The recorder of a seabed seismometer runs quarter-inch tape between two 95 mm reels, and this plate carries the whole drive. It stands on four M4 pillars at 100 x 124 mm pitch, centred on the case's axis, between three rails whose inner faces lie at 104 mm radius. From below come three gear motors, one for each reel and one for the 10 mm capstan; each has a 12 mm boss and four M2.5 threads, 4 mm deep, on a 17 mm circle. On top stand a tape head (18 x 14 mm, two M3 threads 10 mm apart), an end-mark sensor with one M3 thread, two 12 mm guides with M4 threads, waisted to 10 mm where the tape runs, and a sprung arm, 24 mm from pivot to centre, that presses a 20 mm roller on the capstan. The arm's tail holds an M3 hook screw, 12 mm from the pivot, square to the arm and on the side away from the capstan. The spring runs from it under the plate, along the arm, to a second M3 screw 36 mm away, in the plate. All of it weighs under 1 kg, in dry air. Six a year.

Everything that touches the tape must stand square to one flat face, and a single plate gives that. It is laser cut from 3 mm 6061-T6, and only the motors' 12.1 mm pilot holes are reamed. At 3 mm, an M2.5 x 6 screw enters the motor by 3 of its 4 mm.

The reels stand 100 mm apart, 5 mm clear of each other, and reach 97.5 mm from the centre. The plate is 204 mm across, which covers them and leaves 2 mm to the rails.

The tape runs along one side, past guide, sensor, head, guide and capstan. The second guide stands 1.2 mm further out than the first, and the capstan 1.5 mm further in, so the bowed tape wraps head and guides. The arm's pivot has an M4 thread and its spring an M3 one. The arm's own hook screw passes through a 6.4 mm hole, whose edge stops the arm after 8°.

The part in CadQuery (millimetres):

```python
"""Tape deck."""

import math

import cadquery as cq

STACK_X, STACK_Y = 100, 124  # pitch of the standoffs under deck and boards
DECK_D = 204
DECK_T = 3
REEL_PITCH = 100
TRACK_Y = -61
GUIDE_XS, SENSOR_X, HEAD_X, CAPSTAN_X = (-38, 11), -24.5, -8, 29  # along the tape's run, into which the head stands 2
GUIDE_YS, CAPSTAN_Y = (TRACK_Y, TRACK_Y - 1.2), TRACK_Y + 1.5  # the run is bowed, so the tape wraps both guides as well as the head
CAPSTAN_D = 10
PINCH_D = 20
PINCH_ARM = 24
PINCH_TAIL = 12
PINCH_STOP = 6.4
PINCH_SPAN = 36
HEAD_PITCH = 10
CLEAR = {2.5: 2.9, 3: 3.4, 4: 4.5, 5: 5.5, 6: 6.6, 8: 9, 12: 13, 16: 17, 18: 20}
PILOT_PLAY = 0.1  # round a motor's boss
DECK_MOTOR = dict(d=22, gear=21.7, can_d=21.9, can=32, shaft=4, flat=3.5, cut=8, out=12, boss=12, boss_h=2, pcd=17, screw=2.5, deep=4)


def around(radius, angles, center=(0, 0)):
    """Points on a circle."""
    return [
        (center[0] + radius * math.cos(math.radians(angle)), center[1] + radius * math.sin(math.radians(angle)))
        for angle in angles
    ]


def grid(x_pitch, y_pitch):
    return [(x * x_pitch / 2, y * y_pitch / 2) for x in (-1, 1) for y in (-1, 1)]


DIAGONALS = (45, 135, 225, 315)
STACK = grid(STACK_X, STACK_Y)
REELS = around(REEL_PITCH / 2, (180, 0))
CAPSTAN, SENSOR = (CAPSTAN_X, CAPSTAN_Y), (SENSOR_X, TRACK_Y)
DECK_MOTORS = [*REELS, CAPSTAN]
DECK_MOTOR_SCREWS = [screw for motor in DECK_MOTORS for screw in around(DECK_MOTOR["pcd"] / 2, DIAGONALS, motor)]
GUIDES = list(zip(GUIDE_XS, GUIDE_YS))
HEAD_SCREWS = [(HEAD_X + side * HEAD_PITCH / 2, TRACK_Y) for side in (-1, 1)]
PINCH_PIVOT = (CAPSTAN_X - PINCH_ARM, CAPSTAN_Y - (CAPSTAN_D + PINCH_D) / 2)
PINCH_HOOKS = [(PINCH_PIVOT[0] + x, PINCH_PIVOT[1] - PINCH_TAIL) for x in (0, PINCH_SPAN)]  # on the arm, and on the deck

deck = (
    cq.Workplane("XY")
    .circle(DECK_D / 2)
    .pushPoints(DECK_MOTORS)
    .circle((DECK_MOTOR["boss"] + PILOT_PLAY) / 2)
    .pushPoints(DECK_MOTOR_SCREWS)
    .circle(CLEAR[2.5] / 2)
    .pushPoints(STACK + GUIDES)
    .circle(CLEAR[4] / 2)
    .pushPoints([*HEAD_SCREWS, SENSOR])
    .circle(CLEAR[3] / 2)
)
for place, d in zip((PINCH_PIVOT, *PINCH_HOOKS), (4, PINCH_STOP, 3)):  # M4, the arm's stop, M3
    deck = deck.pushPoints([place]).circle(d / 2)

result = deck.extrude(DECK_T)
```
